This piece takes power from a model steam engine to small workshop models through round belts.

- It mounts on the free end of the crankshaft, 10.94 mm across. From the shaft's end, a flat 4.9 mm from the axis runs from 5 to 13 mm, and the outer bearing's face is at 37 mm. The pedestal under that bearing reaches out to 33 mm, from 18 mm below the axis downward.
- Belts are 3 mm round section. More than one model may be driven at once.
- Peak shaft torque is 2.6 N·m at up to 200 rpm.
- The owner must be able to reach and tighten whatever holds it, with an ordinary spanner.
- The plinth's top is 94 mm below the shaft's axis.
- Indoors, with some oil about.
- Yearly need: 100.

Round belts and a plain shaft call for a turned piece. I make it from grey iron bar, which machines cleanly and needs no pattern at this size.

The body is 51 mm across and 18 mm wide, with three round grooves at 5 mm pitch. Their 1.75 mm radius suits a 3 mm belt and leaves 1.5 mm ribs between grooves.

A 21 mm hub carries on to a length of 26 mm, toward the shaft's end. It has an M4 radial thread 22 mm from the inner face, which lands in the middle of the shaft's flat and stays in reach. A hexagon-headed screw there suits an ordinary spanner. Its 7 mm head would touch the body's face with its corners, so a recess 36.5 mm across and 6 mm deep is milled round the hub for it to turn in. The screw has no lock and should be checked now and then.

Fitted with the hub's end 5 mm from the shaft's end, the pulley clears the bearing by 6 mm and the pedestal by 2 mm.

The model, in OpenSCAD:

```openscad
// Pulley. z = 0 is its inner face, 31 mm from the shaft's end, and z runs toward that end.

$fn = 96;

EDGE = 0.4;
SHAFT_D = 11;
PULLEY_D = 51;
PULLEY_T = 18;
PULLEY_HUB = 21;
PULLEY_L = 26;
PULLEY_SCREW = 22;
RECESS_D = 36.5;
RECESS_T = 6;
GROOVES = 3;
GROOVE_PITCH = 5;
GROOVE_R = 1.75;
eps = 0.01;

GROOVE_Z = [for (k = [0 : GROOVES - 1]) PULLEY_T / 2 + GROOVE_PITCH * (k - (GROOVES - 1) / 2)];

edge = PULLEY_D - 2 * EDGE;

// A profile from its outline of (diameter, z).
module profile(outline) {
    polygon([for (p = outline) [p[0] / 2, p[1]]]);
}

// A hole or thread along +X, from the bore out to reach.
module radial_hole(d, reach, z) {
    translate([0, 0, z])
        rotate([0, 90, 0])
            cylinder(d = d, h = reach);
}

module pulley() {
    profile([
        [SHAFT_D, 0], [edge, 0], [PULLEY_D, EDGE], [PULLEY_D, PULLEY_T - EDGE], [edge, PULLEY_T], [PULLEY_HUB, PULLEY_T],
        [PULLEY_HUB, PULLEY_L - EDGE], [PULLEY_HUB - 2 * EDGE, PULLEY_L], [SHAFT_D, PULLEY_L]
    ]);
}

// for a 3 mm round belt
module grooves() {
    for (z = GROOVE_Z)
        translate([PULLEY_D / 2, z])
            circle(r = GROOVE_R);
}

module recess() {
    translate([PULLEY_HUB / 2, PULLEY_T - RECESS_T])
        square([(RECESS_D - PULLEY_HUB) / 2, RECESS_T + eps]);
}

difference() {
    rotate_extrude()
        difference() {
            pulley();
            grooves();
            recess();
        }
    radial_hole(4, PULLEY_HUB, PULLEY_SCREW);
}
```
